Between two rows of a turbomolecular pump's rotor stands a still disc whose vanes pass molecules on downward; as the rotor is one piece, the disc comes in two equal halves, slid in from the sides, and 1,600 halves are needed a year. The rotor's hub is 58 mm across and its blades reach 138 mm, lean at 58° at the root and 38° at the tip, and run clockwise seen from the inlet.

With the half's underside as datum, the blades above end at 9 mm and those below begin at -1 mm. Rings with a 139.2 mm bore clamp its edge from both sides, inside a skirt of 143.5 mm bore; it works in high vacuum.

Sheet suits this half: 0.5 mm aluminium 5052-H32, slit by laser, with the vanes bent up out of it. Milling such thin vanes would waste time on 1,600 halves, and the gas hardly loads them.

Eighteen vanes stand at 45°, leaning against the blades' slope. Their tips reach 7.6 mm, which leaves 1.4 mm to the row above, and the flat underside keeps 1 mm to the row below. The inside bend radius is 0.5 mm, equal to the sheet, which this temper takes without cracking.

The disc is 143.2 mm across, so the rings grip 2 mm of flat rim. The vanes end within a radius of 68.5 mm, inside the rings' bore. The inner edge stays 0.8 mm off the hub, with a 1.5 mm rim that ties the vanes together. Each half stops 0.1 mm short of the centre line, so that two halves never push each other out of the skirt.

CAD program (CadQuery, mm):

```python
"""Upper stator."""

import math
import cadquery as cq

HUB, VANES, VANE_ANGLE = 58, 18, 45
STATOR_D, STATOR_T, STATOR_RIM, HUB_GAP, SPLIT, SLIT = 143.2, 0.5, 2, 0.8, 0.2, 0.5
VANE_D, VANE_ARC, VANE_WEB, VANE_R, BEND_K = 136, 176, 1.3, 0.5, 0.38


def vane_layout(hub, vanes):
    """A stator vane and its window in the flat, with its root along +x, and the vanes' angles on a half disc."""
    step, inner, outer = VANE_ARC / vanes, hub / 2 + HUB_GAP + STATOR_RIM, VANE_D / 2
    short, long = (r * math.tan(math.radians(step)) - VANE_WEB for r in (inner, outer))
    outline = [(inner, 0), (outer, 0), (outer, long), (inner, short)]
    window = [(inner - SLIT, 0), (outer + SLIT, 0), (outer + SLIT, long + SLIT), (inner - SLIT, short + SLIT)]
    return outline, window, [(180 - VANE_ARC) / 2 + k * step for k in range(vanes)]


outline, window, angles = vane_layout(HUB, VANES)
(outer, long), (inner, short) = outline[2:]
hinge = STATOR_T + VANE_R
bent = math.radians(VANE_ANGLE) * (VANE_R + BEND_K * STATOR_T)
leaf = (
    cq.Workplane("XY")
    .polyline([(inner, 0), (outer, 0), (outer, long - bent), (inner, short - bent)])
    .close()
    .extrude(STATOR_T)
    .rotate((0, 0, hinge), (1, 0, hinge), VANE_ANGLE)
)
vane = (
    cq.Workplane("XZ")
    .moveTo(inner, 0)
    .rect(outer - inner, STATOR_T, centered=False)
    .revolve(VANE_ANGLE, (0, hinge), (1, hinge))
    .union(leaf)
)

half = (
    cq.Workplane("XY")
    .circle(STATOR_D / 2)
    .circle(HUB / 2 + HUB_GAP)
    .extrude(STATOR_T)
    .intersect(
        cq.Workplane("XY", origin=(0, SPLIT / 2, 0))
        .box(2 * STATOR_D, STATOR_D, STATOR_T, centered=(True, False, False))
    )
)
opening = cq.Workplane("XY").polyline(window).close().extrude(STATOR_T)
for angle in angles:
    half = half.cut(opening.rotate((0, 0, 0), (0, 0, 1), angle))
for angle in angles:
    half = half.union(vane.rotate((0, 0, 0), (0, 0, 1), angle))

result = half
```
